This part joins a drive wheel's tyre to its hub and comes off with every worn tyre. Positions are along the axle from the wheel's middle plane, plus toward the motor.

- Hub: pilot 249.94 mm from 0 to +30; a shoulder at 0, out to 280 mm; pilot 280.94 mm from −75 to −50; 280 mm between.
- The shoulder has twelve M8 threads on 264 mm, first at 15°. Screws go in from the motor's side.
- A key at 0°, 12 mm wide, stands 3 mm out of the hub from +5 to +27.
- A 249 mm seal cover on the motor's end stays on, and the part slides over it.
- Tyre: 375 × 150 mm outside, moulded on, at least 20 mm thick. It must not creep round or sideways.

It carries 24.5 kN and 749 Nm in a brake stop, in dusty halls. 300 a year.

Ductile iron, sand-cast on a core: the shape is a hollow drum with an inner flange, and 300 a year pay for a pattern.

The flange, 30 mm thick, seats on the hub's shoulder. Twelve M8 at 26 kN and a friction of 0.12 hold 12 × 26 × 0.12 × 0.132 = 4.9 kNm, so the key only lines up the holes. Bores of 250 and 281 mm slide onto the two pilots, and 250 mm also passes the seal cover. The 278 mm recess on the motor's side leaves room for the screw heads.

Between the machined seats, the inside is cored out to 298 mm. That leaves 14 to 15.5 mm of iron under the crown and keeps cutters to short faces.

The outside is a 329 mm crown, 124 mm wide, drafted 1.2° each way from the middle. Its shoulders hold the tyre sideways, and 24 low ribs hold it against torque. Over the ribs, 21 mm are left for the tyre.

The part in CadQuery (millimetres):

```python
"""Rim."""

import math
import cadquery as cq

LEAD_IN = 0.5
EDGE = 1
CLEAR = {5: 5.5, 6: 6.6, 8: 9, 10: 11}
WHEEL_W = 150


def polar(r, angle):
    return r * math.cos(math.radians(angle)), r * math.sin(math.radians(angle))


def circle_of(pcd, count, start=0.0):
    return [polar(pcd / 2, start + k * 360 / count) for k in range(count)]


RIM_D = 298
CROWN_D, CROWN_W, RIM_LIP, CAST_DRAFT, CAST_R = 329, 124, 6, 1.2, 5
RIBS, RIB_D, RIB_END_D = 24, 6, 3.4                              # low ribs across the crown key the tread against its torque
HUB_D = 250
HUB_FLANGE_D = 281
HUB_LAND, HUB_FLANGE_LAND, HUB_RELIEF = 30, 25, 1                # the two pilots, laid in assembly paste, and what comes off ahead of each
RIM_RECESS_D, RIM_PCD = 278, 264
RIM_SEAT, RIM_PAD, RIM_RECESS_LIP = HUB_LAND, 2, 10              # the flange's thickness, its raised faces, the recess's machined mouth
RIM_SCREWS = circle_of(RIM_PCD, 12, 15)
RIM_KEY = (12, 8, 22)
_w = WHEEL_W / 2
FLANGE_LAND_TO = HUB_FLANGE_LAND - _w
_pad, _mouth = HUB_FLANGE_D - HUB_RELIEF, _w - RIM_RECESS_LIP
BRAKE_RELIEF = [(HUB_FLANGE_D, FLANGE_LAND_TO), (RIM_D, FLANGE_LAND_TO + 8), (RIM_D, RIM_PAD), (_pad + 2 * RIM_PAD, RIM_PAD), (_pad, 0)]       # cored
MOTOR_RELIEF = [(RIM_RECESS_D, RIM_SEAT), (RIM_RECESS_D + 2 * RIM_PAD, RIM_SEAT - RIM_PAD), (RIM_D, RIM_SEAT - RIM_PAD), (RIM_D, _mouth - 10),
                (RIM_RECESS_D, _mouth)]
RIM_ROOM = [(0, -_w), (HUB_FLANGE_D + 2 * EDGE, -_w), (HUB_FLANGE_D, EDGE - _w), *BRAKE_RELIEF, (HUB_D, 0, EDGE), (HUB_D, RIM_SEAT, LEAD_IN), *MOTOR_RELIEF,
            (RIM_RECESS_D, _w - EDGE), (RIM_RECESS_D + 2 * EDGE, _w), (0, _w)]


def chamfered(points):
    """The corners (diameter, z) of a half section, each chamfer opened into its two ends."""
    corners = []
    for before, (d, z, *size), after in zip([points[-1], *points], points, [*points[1:], points[0]]):
        for d2, z2, *_ in (before, after) if size else ():
            share = size[0] / math.hypot((d2 - d) / 2, z2 - z)
            corners.append((d + (d2 - d) * share, z + (z2 - z) * share))
        corners += [] if size else [(d, z)]
    return corners


def turned(points):
    section = [(d / 2, z) for d, z in chamfered(points)]
    return cq.Workplane("XZ").polyline(section).close().revolve(360, (0, 0, 0), (0, 1, 0))


def rim_outside():
    """What the tread is cast on, drafted from the middle."""
    taper, shoulder, lip = 2 * math.tan(math.radians(CAST_DRAFT)), CROWN_W / 2, WHEEL_W / 2 - RIM_LIP
    side = [(CROWN_D - taper * shoulder, shoulder), (RIM_D + taper * RIM_LIP, lip), (RIM_D, WHEEL_W / 2), (0, WHEEL_W / 2)]
    rib = turned([(0, CAST_R - shoulder), (RIB_END_D, CAST_R - shoulder), (RIB_D, 0), (RIB_END_D, shoulder - CAST_R), (0, shoulder - CAST_R)]).val()
    ribs = (
        cq.Workplane("XY")
        .pushPoints(circle_of(CROWN_D - taper * shoulder, RIBS, 180 / RIBS))
        .eachpoint(lambda loc: rib.moved(loc))
    )
    return (
        turned([*((d, -z) for d, z in side[::-1]), (CROWN_D, 0), *side])
        .edges("%CIRCLE")
        .filter(lambda e: shoulder - EDGE < abs(e.Center().z) < lip + EDGE)
        .fillet(CAST_R)
        .union(ribs)
    )


def cored(points):
    """The room inside the rim, its two reliefs rounded."""
    return (
        turned(points)
        .edges("%CIRCLE")
        .filter(lambda e: abs(e.radius() - RIM_D / 2) < 0.01)
        .fillet(CAST_R)
    )


RIM_KEYWAY_RISE = 3.3

outside, room = rim_outside(), cored(RIM_ROOM)
keyway = cq.Workplane("XY").box(HUB_D / 2 + RIM_KEYWAY_RISE, RIM_KEY[0], RIM_SEAT, centered=(False, True, False))
screws = cq.Workplane("XY").pushPoints(RIM_SCREWS).circle(CLEAR[8] / 2).extrude(RIM_SEAT)

result = outside.cut(room).cut(keyway).cut(screws)
```
